Three of these guide a flat lock ring under the floor of an instrument's levelling base.

- Floor: 4.5 mm thick, with an M3 thread right through. Its far side is a precision seat, so nothing may stand out there.
- Lock ring: 2 mm thick, lying against the floor. It slides round the screw in a curved slot 5.5 mm wide, and the slot's end may strike the screw with 20 N.
- Wave washer under the ring: 5.3 x 10 mm. It must be held at 0.7 mm, where it presses 15 N.
- At least 20 mm is free below the floor. The screw is driven from there.
- Outdoors, in rain; must not work loose.
- 9,000 a year.

The washer's height must not depend on how hard the screw is tightened. So the screw has a 5 mm shoulder, 2.7 mm long, that goes tight against the floor: 2 mm for the ring and 0.7 mm for the washer. The ring then slides with 0.25 mm of room on each side of the shoulder.

The M3 thread ends 4 mm above the shoulder's face, 0.5 mm short of the seat. A 0.9 mm undercut lets the shoulder seat fully, and thread lock keeps it there. A sideways blow is taken at the shoulder's clamped face, not by the thread alone.

The head is 9 mm across and 8.3 mm long, with a driver slot 1.5 mm wide and deep. All of it is round but the slot, so it is turned from 303 bar, which cuts freely and needs no plating outdoors.

The model, in FreeCAD:

```python
"""Lock screw. Tight on its shoulder, along which the lock ring slides."""

import FreeCAD as App
import Part
from FreeCAD import Vector

WAVE_ROOM = 0.7
SEAT_FLOOR = 4.5
LOCK_T = 2


def section(profile):
    """The half section (r, z) of a round piece."""
    points = [Vector(r, 0, z) for r, z in profile]
    return Part.Face(Part.makePolygon(points + points[:1]))


LOCK_SCREW = [
    (0, -11),
    (4.5 - 0.6, -11),
    (4.5, -11 + 0.6),
    (4.5, -LOCK_T - WAVE_ROOM),
    (2.5, -LOCK_T - WAVE_ROOM),
    (2.5, 0),
    (1.15, 0),
    (1.15, 0.9),
    (1.5, 0.9),
    (1.5, SEAT_FLOOR - 0.5 - 0.3),
    (1.5 - 0.3, SEAT_FLOOR - 0.5),
    (0, SEAT_FLOOR - 0.5),
]
DRIVER_SLOT = (1.5, 1.5)

(width, depth), z = DRIVER_SLOT, min(corner[1] for corner in LOCK_SCREW)
part = section(LOCK_SCREW).revolve(Vector(0, 0, 0), Vector(0, 0, 1), 360)
slot = Part.makeBox(60, width, 2 * depth, Vector(-30, -width / 2, z - depth))

result = part.cut(slot)
Part.show(result)
```
